A bright cover closes the outer side of a grill lid's right end, a hollow dark casting, and hides its screws. Positions are forward / up from the lid's pivot, in mm.

- Seam: a flat face with the outline 403/-133, 165/-133, 100/-22, -41/-22, -41/246, 175/235, 403/-86, its corners rounded by 8, 30, 30, 20, 12, 36 and 14.
- Four 4.2 mm tapping screws come through the seam from inside, by 13 to 14 mm, at 311/-60, 281/39.5, 189/170.5 and 45/216.
- The pivot screw, with a head 16 mm across, is put in from outside after this part is on.
- Room outward from the seam: 30 mm. Below the outline: 4 mm.
- Warm, wet, touched often.
- 3,000 a year.

No fastener may show except the pivot, so the screws must end in blind bosses inside the cover. That, and the rounded outline, call for a casting: aluminium A380, light on a lid that is lifted by hand, then chrome-plated.

The trim is a shell 22 mm deep with 3 mm walls and 2.5 degrees of draft. Its rim stands 1.5 mm outside the seam's outline all round, so small mismatches between the two castings don't show. That still leaves 2.5 mm below. The outer edge has a 5 mm radius.

Four bosses rise from the face to the seam, so the screws pull against solid metal and don't bend the shell. Their cored holes are 15 mm deep, just beyond the longest screw, and narrow from 3.9 mm, for the screws to cut their own thread. An 18 mm hole over the pivot lets the 16 mm head pass, so the finished lid can be pinned last.

The model, in FreeCAD:

```python
"""Right lid trim.

The origin is on the floor under the middle of the grill's front: x runs to the grill's right,
y backward and z up. The lid's pivot is at y = 335, z = 1110, and the seam at x = 501.
"""

from math import copysign, radians, tan
import FreeCAD as App
import Part
from FreeCAD import Vector

X = Vector(1, 0, 0)
SIDES = (-1, 1)
SEAM_X = 501
TRIM_X = 523
TRIM_LIP = 1.5
CAST_WALL = 3
CAP_Z = 977
SKIN = [(370, 1340), (370, 1351), (163, 1340), (4, 1113), (4, 975), (22, 975)]
CAP = [(-68, CAP_Z), (170, CAP_Z), (235, 1088), (376, 1088), (376, 1356), (160, 1345), (-68, 1024)]
CAP_RADII = [8, 30, 30, 20, 12, 36, 14]
SLOPE_TOP, SLOPE_FOOT = Vector(0, *SKIN[2]), Vector(0, *SKIN[3])
LID_SLOPE = App.Placement(
    (SLOPE_TOP + SLOPE_FOOT) * 0.5,
    App.Rotation(X, SLOPE_TOP - SLOPE_FOOT, X.cross(SLOPE_TOP - SLOPE_FOOT)),
)
PIVOT_Y = 335
PIVOT_Z = 1110

SLOPE_SPOTS = [(p.y, p.z) for p in (LID_SLOPE.multVec(Vector(0, s * 80, -20)) for s in SIDES)]
FLAT_SPOTS = [(24, 1050), (290, 1326)]


def rounded(points, radii, grow, x):
    """A polygon at x with a radius at each corner, grown outward."""
    corners = [Vector(x, y, z) for y, z in points]
    arcs = []
    for i, (p, r) in enumerate(zip(corners, radii)):
        back = (corners[i - 1] - p).normalize()
        ahead = (corners[(i + 1) % len(corners)] - p).normalize()
        turn = ahead.cross(back).x  # negative at an inside corner
        center = p + (back + ahead) * (r / abs(turn))
        reach = copysign(r, turn) + grow
        n1, n2 = X.cross(back), ahead.cross(X)  # outward from the two sides
        middle = (n1 + n2).normalize()
        arcs.append(Part.Arc(center + n1 * reach, center + middle * reach, center + n2 * reach))
    edges = []
    for i, arc in enumerate(arcs):
        edges.append(Part.LineSegment(arcs[i - 1].EndPoint, arc.StartPoint).toShape())
        edges.append(arc.toShape())
    return Part.Wire(edges)


def peg(origin, way, d, length, draft):
    """A round boss or hole from origin along way, narrowing by the draft."""
    return Part.makeCone(d / 2, d / 2 - length * tan(radians(draft)), length, Vector(*origin), way)


def cap_body(grow, depth, draft):
    """The lid's end, from the seam between cap and trim."""
    foot = rounded(CAP, CAP_RADII, grow, SEAM_X)
    end = rounded(CAP, CAP_RADII, grow - depth * tan(radians(draft)), SEAM_X + depth)
    return Part.makeLoft([foot, end], True, True)


def face_edges(shape, x):
    """The edges of the flat faces at x."""
    return [e for f in shape.Faces if abs(f.CenterOfMass.x - x) < 0.01 for e in f.Edges]


def make_right_lid_trim():
    depth, web = TRIM_X - SEAM_X, TRIM_X - CAST_WALL
    trim = cap_body(TRIM_LIP, depth, 2.5)
    trim = trim.makeFillet(5, face_edges(trim, TRIM_X))
    trim = trim.cut(cap_body(TRIM_LIP - CAST_WALL, depth - CAST_WALL, 2.5))
    for y, z in FLAT_SPOTS + SLOPE_SPOTS:  # bosses
        trim = trim.fuse(peg((web, y, z), X * -1, 9.5, web - SEAM_X, 1.5))
        trim = trim.cut(peg((SEAM_X, y, z), X, 3.9, 15, 1))
    trim = trim.makeFillet(1.5, face_edges(trim, web))
    pivot = Part.makeCylinder(18 / 2, 2 * 4, Vector(TRIM_X - 4, PIVOT_Y, PIVOT_Z), X)
    return trim.cut(pivot)


result = make_right_lid_trim()
Part.show(result)
```
